- One of two sides of a card cage in a robot's equipment rack; the same part serves left and right.
- Datum: the deck, midway between two cross bars whose centres lie 100 mm ahead and behind. Each bar has a slot for M6 nuts along its length.
- Between the sides stand two card guides, 172 mm long and 12 high, their middles 36.25 and 143.75 mm above the deck. Each long edge of a guide, where it meets a side, has two M4 threads, 60 mm ahead of and behind the datum.
- The cage is put together first, then set on the deck and screwed down from above.
- Last, a backplane is screwed to the guides' front ends. It is 112 mm wide, as wide as the whole cage, and reaches from 15 to 165 mm above the deck.
- A frame bar crosses 180 mm above the deck.
- Load: about 1 kg of guides and boards, with 3 g bumps.
- The boards need air from the side. Two a year.

An angle of 2 mm 5052 is enough for 1 kg, laser-cut, bent once and tumbled. The upright is 155 mm high, just above the top guide and 25 mm under the frame bar.

The foot turns inward under the cage, so it takes no extra width in the rack. But a screwdriver can't reach it through the guides. The foot is therefore 230 mm long, and its two 6.6 mm holes lie at 100 mm, where the heads clear the guides' ends by nearly 9 mm.

The upright is only as long as the guides, 172 mm. Beyond them a 14 mm skirt runs on to the foot's ends and stiffens them over the bars. In front it passes 1 mm under the backplane, which lies across the upright's edge.

A window of 130 x 76 mm lets air across the boards. It stops well short of the four M4 holes, so each guide is still held by a continuous strip. The piece is symmetrical, so turned round it makes the other side.

The part in CadQuery (millimetres):

```python
"""Cage side."""

import cadquery as cq

CLEAR = {3: 3.4, 4: 4.5, 5: 5.5, 6: 6.6, 8: 9.0}
PROFILE = 40
HALF = PROFILE / 2
DECK_TOP = 390
DECK_REAR = 250
RACK_FRONT_Y, RACK_REAR_Y = 30, DECK_REAR - HALF
RACK_SPAN = RACK_REAR_Y - RACK_FRONT_Y
SHEET_T = 2
CAGE_Z = 480
CARD = (160, 100)
GUIDE = (108, 172, 12)
GROOVE_DEPTH = 2.5
GUIDE_Z = CARD[1] / 2 - GROOVE_DEPTH + GUIDE[2] / 2 + 0.25
GUIDE_SIDE_Y = 60
CAGE_FOOT_L, CAGE_FOOT_W, CAGE_FOOT_HOLE, CAGE_SKIRT, CAGE_H, CAGE_WINDOW = 230, 28, 17, 14, 155, (130, 76)


def angle(width, height, length, t):
    """An angle with its heel on the origin, along y; the inside radius is one thickness."""
    return (
        cq.Workplane("XZ")
        .polyline([(0, 0), (width, 0), (width, t), (t, t), (t, height), (0, height)])
        .close()
        .extrude(length / 2, both=True)
        .edges(cq.selectors.NearestToPointSelector((t, 0, t)))
        .fillet(t)
        .edges(cq.selectors.NearestToPointSelector((0, 0, 0)))
        .fillet(2 * t)
    )


part = angle(CAGE_FOOT_W, CAGE_H, CAGE_FOOT_L, SHEET_T)

side_cut = CAGE_FOOT_L - GUIDE[1] / 2
for side in (-1, 1):
    part = part.cut(
        cq.Workplane("XY", origin=(0, side * (GUIDE[1] / 2 + side_cut / 2), CAGE_SKIRT))
        .box(SHEET_T, side_cut, CAGE_H - CAGE_SKIRT, centered=(False, True, False))
    )

foot_holes = (
    cq.Workplane("XY")
    .pushPoints([(CAGE_FOOT_HOLE, -RACK_SPAN / 2), (CAGE_FOOT_HOLE, RACK_SPAN / 2)])
    .circle(CLEAR[6] / 2)
    .extrude(SHEET_T, both=True)
)
guide_holes = (
    cq.Workplane("YZ", origin=(0, 0, CAGE_Z - DECK_TOP))
    .rarray(2 * GUIDE_SIDE_Y, 2 * GUIDE_Z, 2, 2)
    .circle(CLEAR[4] / 2)
    .extrude(SHEET_T, both=True)
)
window = (
    cq.Workplane("YZ", origin=(0, 0, CAGE_Z - DECK_TOP))
    .rect(*CAGE_WINDOW)
    .extrude(SHEET_T, both=True)
    .edges("|X")
    .fillet(10)
)

result = part.cut(foot_holes).cut(guide_holes).cut(window)
```
